A Sun sensor looks out from the side of a satellite, close to bright antennas and thrusters. It needs a hood that keeps their glints out.

- The hood stands on a flat 4 mm panel, between the panel and the sensor. M4 x 12 screws come from behind through holes 22 mm to each side of the centre, into threads in the sensor's foot. The sensor's lead leaves through an 8 mm hole at the centre.
- The sensor's foot is 72 mm square. A mask 171 mm square sits 123.5 mm above the foot, and a baffle on it ends 128 mm above the foot.
- The hood must surround the mask closely and reach past the baffle.
- An insulating blanket is wrapped round the outside afterwards.
- Launch at 10 g, then seven years in vacuum. Two a year.

This is an open box, so I cut it from one sheet and bend up four walls. 5052 bends well, and 1.5 mm is strong enough for walls that carry only themselves and a blanket.

The outside is 175 mm square, so the inside is 172 mm and leaves 0.5 mm round the mask. The depth is 135 mm. With the sensor standing on the 1.5 mm floor, the rim ends 5.5 mm beyond the baffle.

On their own the walls are too limp for that 0.5 mm. Held only along its foot, a wall bends 0.7 mm at the mask under its own weight at 10 g, and strikes the mask; the blanket's weight adds to that. So I tie each wall to the mask's edge with two 20 mm beads of low-outgassing silicone, each about 40 mm from an end of the wall. They are laid from the open front, once the sensor and its mask are in. A wall weighs 87 g, which is 8.5 N at 10 g. The foot carries part of that, but even the whole of it on 2 x 20 x 1.5 = 60 mm2 of silicone is only 0.14 MPa. With a modulus of 1 MPa, the beads then give 0.14 x 0.5 = 0.07 mm, and the wall stays clear of the mask. The rest of the gap stays open and lets the air out.

Each wall stops short of its neighbour, so the four bends don't run into each other. The narrow slits this leaves at the corners are covered by the blanket.

The floor has two 4.5 mm holes at 22 mm from the centre and the 8 mm lead hole. The same two screws clamp panel, hood and sensor together, with 12 - 4 - 1.5 = 6.5 mm left in the sensor's threads, so the hood needs no fasteners of its own.

The part in CadQuery (millimetres):

```python
"""Sensor hood."""

import math
import cadquery as cq

SIDE_PORT = 8
HOOD = 175
HOOD_DEPTH = 135
HOOD_T = 1.5
CLEAR = {3: 3.4, 4: 4.5, 5: 5.5, 6: 6.6, 8: 9}

SENSOR_SCREW = 22  # to each side of a sensor's middle

# The walls are tied to the edge of the sensor's mask with silicone, or they would strike it at 10 g
half, leg = HOOD / 2 - 2 * HOOD_T, HOOD_DEPTH - 2 * HOOD_T
edge = half - 0.5
r_in, r_out = HOOD_T, 2 * HOOD_T
s = math.sqrt(0.5)

# One wall with its bend
flange = (
    cq.Workplane("XZ")
    .moveTo(half, 0)
    .threePointArc((half + r_out * s, r_out - r_out * s), (half + r_out, r_out))
    .vLine(leg)
    .hLine(-HOOD_T)
    .vLine(-leg)
    .threePointArc((half + r_in * s, r_out - r_in * s), (half, HOOD_T))
    .close()
    .extrude(edge - 2, both=True)
)

# The base, with its corners notched between the walls
hood = (
    cq.Workplane("XY")
    .rect(2 * half, 2 * (edge - 2))
    .extrude(HOOD_T)
    .union(cq.Workplane("XY").rect(2 * (edge - 2), 2 * half).extrude(HOOD_T))
)
for a in range(0, 360, 90):
    hood = hood.union(flange.rotate((0, 0, 0), (0, 0, 1), a))

hood = (
    hood.faces("<Z")
    .workplane(origin=(0, 0, 0))
    .pushPoints([(x, 0) for x in (-SENSOR_SCREW, SENSOR_SCREW)])
    .hole(CLEAR[4])
    .faces("<Z")
    .workplane(origin=(0, 0, 0))
    .hole(SIDE_PORT)
)

result = hood
```
